The turning half of a rotary pipe joint for 80 bar and 90 °C, tested at 120 bar. It screws into a reel's hollow shaft and turns round a still stem. Heights count from the shaft's end, outward positive.

- Shaft: 39.7 mm outside, thread G1 female 17 mm deep in a 20 mm deep socket. A rubber bush, 30.5 x 24 x 6 mm, lies at the bottom and must be squeezed.
- Stem: 19.95 mm in diameter, polished, reaching to -16 mm. A supply line tugs it sideways with 100 N, 52 mm out.
- A retaining ring on the stem sits at 20.5 mm.
- A cap with a female M36 x 1 thread, 8 mm long, screws on from outside and seats at 13 mm. It pulls outward with 2.5 kN.
- Outside diameter at most 41 mm.
- Quantity: 2,000 a year.

The joint needs a seal, a guide for the stem and two threads in a short length, so seals and guide sit one behind the other. It is turned from 303.

The G1 thread is 15 mm long. With the shoulder on the shaft's end, 5 mm remains for the 6 mm bush, which is squeezed by 1 mm.

Two O-rings sit inside this thread, in grooves 24.2 mm across and 4.8 mm wide. The running gap is nearly 0.3 mm a side, enough for 80 bar to push rubber into, so each groove also has room for a 1.4 mm back-up ring. At the thread's relief, 2.9 mm of wall remains over the groove.

Outside the seals, a 23 mm bore takes a bronze guide bush, 20 mm long, which carries the sideways tug. The M36 x 1 spigot ends at 20 mm, half a millimetre short of the retaining ring.

The 40 mm collar has 38 mm spanner flats. Bores and grooves are cut in one chucking, so seals and guide share an axis.

The model, in CadQuery:

```python
"""Swivel housing. It screws into the shaft (G1) and turns with it. Both of its threads take threadlocker."""

import cadquery as cq

FINE_PITCH = 1
G1 = 33.25
G1_PITCH = 2.309
HOUSING_D = 40
HOUSING_L = 13
HOUSING_AF = 38
FLATS_L = 6
HOUSING_THREAD_L = 15
SPIGOT_D = 36
SPIGOT_L = 7
STEM_HOLE = 20.5
GUIDE_D = 23
GUIDE_L = 20
GROOVE_D = 24.2
GROOVE_W = 4.8
GROOVES = (-10.5, -4)


def turned(*profile):
    """A solid round Z from its (diameter, z) corners."""
    return (
        cq.Workplane("XZ")
        .polyline([(d / 2, z) for d, z in profile])
        .close()
        .revolve(360, (0, 0, 0), (0, 1, 0))
    )


def stud(d, pitch, length):
    """The (diameter, z) corners of a male thread on a shoulder at z = 0, with its relief and chamfer."""
    deep = round(0.7 * pitch, 1)
    root, relief = d - 2 * deep, round(1.5 * pitch)
    return [(0, 0), (root, 0), (root, relief), (d, relief), (d, length - deep), (root, length), (0, length)]


def spanner_flats(flats, top):
    """What the mill takes off two sides, down from a height."""
    return (
        cq.Workplane("XY", origin=(0, 0, top - FLATS_L))
        .rarray(flats + 10, 1, 2, 1)
        .box(10, HOUSING_D, FLATS_L, centered=(True, True, False))
    )


grooves = (
    cq.Workplane("XY")
    .pushPoints([(0, 0, z) for z in GROOVES])
    .cylinder(GROOVE_W, GROOVE_D / 2)
)

result = (
    cq.Workplane("XY")
    .circle(HOUSING_D / 2)
    .extrude(HOUSING_L)
    .edges("%CIRCLE")
    .chamfer(0.5)
    .cut(spanner_flats(HOUSING_AF, HOUSING_L))
    .union(turned(*stud(G1, G1_PITCH, HOUSING_THREAD_L)).rotate((0, 0, 0), (1, 0, 0), 180))
    .union(turned(*stud(SPIGOT_D, FINE_PITCH, SPIGOT_L)).translate((0, 0, HOUSING_L)))
    .faces(">Z")
    .workplane()
    .cboreHole(STEM_HOLE, GUIDE_D, GUIDE_L)
    .cut(grooves)
)
```
